One of two arms that carry a robot's wrist. Four a year.
- Datum: crank axis, x = 0, x toward the elbow; the frame's seat is z = 0, and this part lies outward from it.
- Bearings, 12 across and 4 wide with a 0.8 flange, at (0, 0) for the crank and (-50, 0) for the wrist's cross. Their flanges lie on the frame's side.
- Frame: M2.5 threads at (17, ±9) and (-19, 3), a 2.5 mm dowel at (-19, -3).
- A rod beside this part couples crank and cross. At peak it loads the two bearings against each other with 305 N along x.
- For x above 0 it turns inside a tube of bore 60.6, whose axis lies 22.3 inward from the seat.
- The hand's cheeks swing past both sides of the outer end.
- A cover is held by M2 screws at (-33, ±5).

The distance between the bearings sets the linkage, so both bores are milled in one set-up with the outline, in 7075-T6 plate. Each is located within 0.02.

I make the plate 4 thick, which gives the 4 mm bearings a seat of 3.2 behind their flanges. Round the outer bore the tip has a radius of 9, slim enough for the cheeks. That leaves 2 x 3 x 4 = 24 mm², and 305 N there is 13 MPa.

Behind, the plate is 26 wide. In the tube its outer corners lie at radius √(26.3² + 13²) = 29.3, against 30.3, so 1 mm is free. Screw heads have no room there, so the three M2.5 are countersunk flush.

The outer bore overhangs the nearest screw by 31 mm. The dowel beside that screw keeps the plate in line, with 0.05 of play.

The part in CadQuery (millimetres):

```python
"""Wrist top fork. z = 0 is the tube's axis; the frame's seat is at z = -22.3, and outward is toward -z."""

import math
import cadquery as cq

CLEAR = {1.6: 1.8, 2: 2.4, 2.5: 2.9, 3: 3.4, 4: 4.5, 5: 5.5, 6: 6.6, 8: 9, 12: 12.5}
SINK = 2.24  # head of an ISO 10642 screw, in diameters
MF126 = {"d": 6, "od": 12, "w": 4, "rim_d": 13.6, "rim_t": 0.8}
DOWELS = {"Shoulder": (3, 8, 3), "Elbow": (3, 8, 3.5), "Wrist": (2.5, 6, 2.5)}  # diameter, length, depth in the part that they locate
DOWEL_PLAY = 0.05  # the dowel is pressed into the frame, and lets this plate settle on its bearings
TILT_BACK = 50
NOSE_SCREW, NOSE_PIN = (-19, 3), (-19, -3)  # the frame's nose carries both forks close to the cross
FORK_END = 9
POST_TOP = -22.3
POSTS = [(17, -9), (17, 9)]
TOP_FORK_T = 4
TOP_FORK_W = 26
CUFF_SCREWS = [(-33, -5), (-33, 5)]


def hull(wp, *circles):
    """The outline of a band round circles (x, y, radius); they are given anticlockwise."""
    runs = []
    for (x0, y0, r0), (x1, y1, r1) in zip(circles, circles[1:] + circles[:1]):
        runs.append(math.atan2(y1 - y0, x1 - x0) - math.acos((r0 - r1) / math.hypot(x1 - x0, y1 - y0)))
    on = lambda c, a: (c[0] + c[2] * math.cos(a), c[1] + c[2] * math.sin(a))
    wp = wp.moveTo(*on(circles[0], runs[-1]))
    for k, c in enumerate(circles):
        sweep = (runs[k] - runs[k - 1]) % math.tau
        wp = wp.threePointArc(on(c, runs[k - 1] + sweep / 2), on(c, runs[k]))
        wp = wp.lineTo(*on(circles[(k + 1) % len(circles)], runs[k]))
    return wp.close()


low, y = POST_TOP - TOP_FORK_T, TOP_FORK_W / 2 - 4
fork = hull(
    cq.Workplane("XY", origin=(0, 0, low)),
    (-TILT_BACK, 0, FORK_END),
    (-TILT_BACK / 2, -y, 4),
    (POSTS[0][0], -y, 4),
    (POSTS[0][0], y, 4),
    (-TILT_BACK / 2, y, 4),
).extrude(TOP_FORK_T)

fork = (
    fork.faces(">Z")
    .workplane(origin=(0, 0, POST_TOP))
    .pushPoints([(0, 0), (-TILT_BACK, 0)])
    .hole(MF126["od"])
    .pushPoints(CUFF_SCREWS)
    .hole(2)
    .pushPoints([NOSE_PIN])
    .hole(DOWELS["Wrist"][0] + DOWEL_PLAY)
)

outward = cq.Plane(origin=(0, 0, low), xDir=(1, 0, 0), normal=(0, 0, -1))
fork = (
    cq.Workplane(outward)
    .add(fork.val())
    .pushPoints([(px, -py) for px, py in [*POSTS, NOSE_SCREW]])
    .cskHole(CLEAR[2.5], SINK * 2.5, 90)
)

result = fork
```
